- One of a pair that keeps the tool plate of an air cylinder from turning or sagging; 3,000 a year.
- Datum: the front face of the cylinder body, retracted. The rod moves 40 mm forward at up to 500 mm/s.
- Two bronze bushes of 12 mm bore lie 0 to 16 and 19 to 35 mm behind the datum. Both must stay filled at full stroke.
- Behind them is a free hole of 13.7 mm, open at the rear face 79 mm back. The rod must not come out there, even when the end stop gives 1.4 mm.
- The plate's rear face stands 16 mm ahead. A 12 mm seat in it ends at 19 mm, and an M6 screw reaches 13.3 mm further back into the rod. It is tightened to 5 N·m from the front, with the rod held in the gap.
- Load: 49 N across the rod, acting 116 mm ahead of the datum at full stroke. The plate end may drop 0.2 mm.

Length follows from the two ends of travel. The rod reaches 77 mm behind the datum, so it stays 0.6 mm inside the body in the hardest stop and fills the rear bush at full stroke. With 19 mm ahead, that makes 96 mm.

Stainless 303, ground centreless to 11.96 mm, leaves 0.04 mm play. Over the 35 mm base that lets the plate's rear face drop 0.02 + 56 x 0.04/35 = 0.08 mm; bending adds about 0.06 mm. Stress at the front bush is 49 N x 116 mm / 170 mm³ = 33 MPa, so plain unhardened bar is strong enough.

Spanner flats, 10 mm across and 6 mm long, lie 3 to 9 mm ahead of the body when retracted, so they never enter a bush. A 0.8 mm chamfer leads the rear end into the bushes. The front is tapped M6, 18 mm deep.

The model, in FreeCAD:

```python
"""Guide rod, with its rear end at z = 0 and its front toward +z; retracted, the front face of the cylinder body is at z = 77."""

from math import radians, tan
import FreeCAD as App
import Part
from FreeCAD import Vector

EDGE = 0.3  # edge break
RUNNING_PLAY = 0.04  # off the rods
TAP_DRILL = {6: 5, 8: 6.8, 10: 8.5}
DRILL_POINT = 140
LENGTH = 79
GUIDE_D = 12
GUIDE_THREAD = 6
ROD_TAP_DEPTH = 18  # to the tap's tip
ROD_DRILL_DEPTH = 22
GAP = 16  # from the body, retracted
GUIDE_SEAT_DEPTH = 3
PLATE_Z = LENGTH + GAP
GUIDE_INSET = 2  # of the rod's rear end from the body's rear face; more than the end stop gives
GUIDE_LENGTH = PLATE_Z + GUIDE_SEAT_DEPTH - GUIDE_INSET
GUIDE_CHAMFER = 0.8
GUIDE_FLATS = 10  # spanner size
GUIDE_FLATS_LENGTH = 6
GUIDE_FLATS_Z = LENGTH + 3 - GUIDE_INSET  # in the gap behind the plate; they never enter a bush


def mouth(thread):
    """Diameter of the countersink at a tapped hole."""
    return thread + 0.4


def point_length(d):
    return d / 2 / tan(radians(DRILL_POINT / 2))


def tapped_end(thread, z, way):
    """Pieces of the blind tapped hole in a rod's end at z; way is +1 or -1 into the rod."""
    core = TAP_DRILL[thread]
    sink = (mouth(thread) - thread) / 2
    axis = Vector(0, 0, way)

    def at(depth):
        return Vector(0, 0, z + way * depth)

    return [
        Part.makeCone(mouth(thread) / 2, thread / 2, sink, at(0), axis),
        Part.makeCylinder(thread / 2, ROD_TAP_DEPTH - sink, at(sink), axis),
        Part.makeCylinder(core / 2, ROD_DRILL_DEPTH - ROD_TAP_DEPTH, at(ROD_TAP_DEPTH), axis),
        Part.makeCone(core / 2, 0, point_length(core), at(ROD_DRILL_DEPTH), axis),
    ]


rod = Part.makeCylinder((GUIDE_D - RUNNING_PLAY) / 2, GUIDE_LENGTH)
rod = rod.makeChamfer(GUIDE_CHAMFER, [e for e in rod.Edges if e.CenterOfMass.z < 0.01])
rod = rod.makeChamfer(EDGE, [e for e in rod.Edges if e.CenterOfMass.z > GUIDE_LENGTH - 0.01])
for piece in tapped_end(GUIDE_THREAD, GUIDE_LENGTH, -1):
    rod = rod.cut(piece)
for side in (1, -1):
    corner = Vector(side * GUIDE_FLATS - GUIDE_FLATS / 2, -GUIDE_D / 2, GUIDE_FLATS_Z)
    rod = rod.cut(Part.makeBox(GUIDE_FLATS, GUIDE_D, GUIDE_FLATS_LENGTH, corner))

result = rod.removeSplitter()
Part.show(result)
```
